A robot's cable bundle, 23.6 mm across, rises through a hollow shaft that spins at up to 3,645 rpm in grease, and it needs a fixed guard. The guard stands in a 27 mm hole through a 6 mm aluminium plate; above the plate's top face the shaft begins at 3 mm with a bore of 29 mm, and the turning floor where the bundle comes out has a 32 mm hole whose upper face is at 66 mm. The bundle twists 170 degrees either way as the robot turns, and 1,500 guards are needed yearly.

There are only 2.7 mm on each side between the bundle and the spinning bore, and the tube has to share that with two gaps. I give it a 24 mm bore and 27.06 mm outside. The wall is then 1.5 mm, and nearly 1 mm of air is left to the shaft.

Acetal is smooth, stands grease and doesn't cut insulation as the bundle twists. The tube is turned from bar, which needs no tool at this volume. Both mouths are chamfered 0.7 mm where the cables bend over them.

Below the collar, 6 mm of the tube press into the plate with 0.06 mm of interference, but that holds the tube only at first. Acetal shrinks about 0.0024 mm more than the 27 mm hole for each degree of cooling, so 25 degrees take up the whole press, and creep in the warm grease takes it sooner. With the press alone, the tube could then rise against the spinning shaft and let grease down past it. So it reaches 3 mm below the plate, and a bead 0.3 mm high snaps in under it. The tube gives 0.66 mm as the bead passes the hole, 2.4% of its width, which acetal stands. The bead leaves 0.15 mm under the collar for a flexible, oil-resistant sealant. Little sticks to acetal, so the tube is pushed back up against its bead before the sealant sets, and the layer stays trapped. The collar, 33 mm wide and 2 mm high, sets the depth and stays 0.85 mm under the shaft with the sealant beneath it. The tube ends 64 mm above the plate, just below the top of the turning floor, so the cables are guarded along the whole shaft.

The part in CadQuery (millimetres):

```python
"""J1 guard tube."""

import cadquery as cq

LEAD_IN = 0.5
TIGHT = 0.06
REDUCERS = {
    "J1": dict(size=25, ratio=80, d=110, ring=16, pilot=84, sunk=5, out=86, high=28, plate=10, centre=40, fixed=(8, 5, 100, 22.5), driven=(8, 6, 56, 22.5), pin=(5, 28, 270), bore=29, shaft=38, hub=(-24, 27), end=None, grams=1700),
}
R1 = REDUCERS["J1"]
BASE_H = 157
CASE_T = 8
J1_PLATE_Z, J1_PLATE_T = 132, 6
J1_Z = BASE_H + CASE_T
TURRET_FLOOR = J1_Z + R1["high"] + 10
J1_TUBE = (27, 24)
BEAD = 0.3


def turned(*profile):
    """A solid of revolution about the Z axis, from points (radius, height)."""
    return cq.Workplane("XZ").polyline(profile).close().revolve(360, (0, 0, 0), (0, 1, 0))


def tube_profile(tube, below, above, wall=None):
    """A guard tube for the harness: its collar stands on z = 0, and a bead may catch behind the wall."""
    r, hole = (tube[0] + TIGHT) / 2, tube[1] / 2
    upper = [(r, 2), (r, above)] if above > 2 else []
    bead = [(r, -wall - 2), (r + BEAD, -wall - 0.4), (r + BEAD, -wall - 0.15), (r, -wall - 0.15)] if wall else []
    return [(hole + 0.7, -below), (r - LEAD_IN, -below), (r, LEAD_IN - below), *bead, (r, 0), (r + 3, 0), (r + 3, 2), *upper, (hole + 0.7, above), (hole, above - 0.7), (hole, 0.7 - below)]


# The bead holds the tube down once the press has slackened; flexible, oil-resistant sealant fills the 0.15 mm that it leaves under the collar
J1_TUBE_PROFILE = tube_profile(J1_TUBE, J1_PLATE_T + 3, TURRET_FLOOR - 1 - J1_PLATE_Z - J1_PLATE_T, J1_PLATE_T)

result = turned(*J1_TUBE_PROFILE)
```
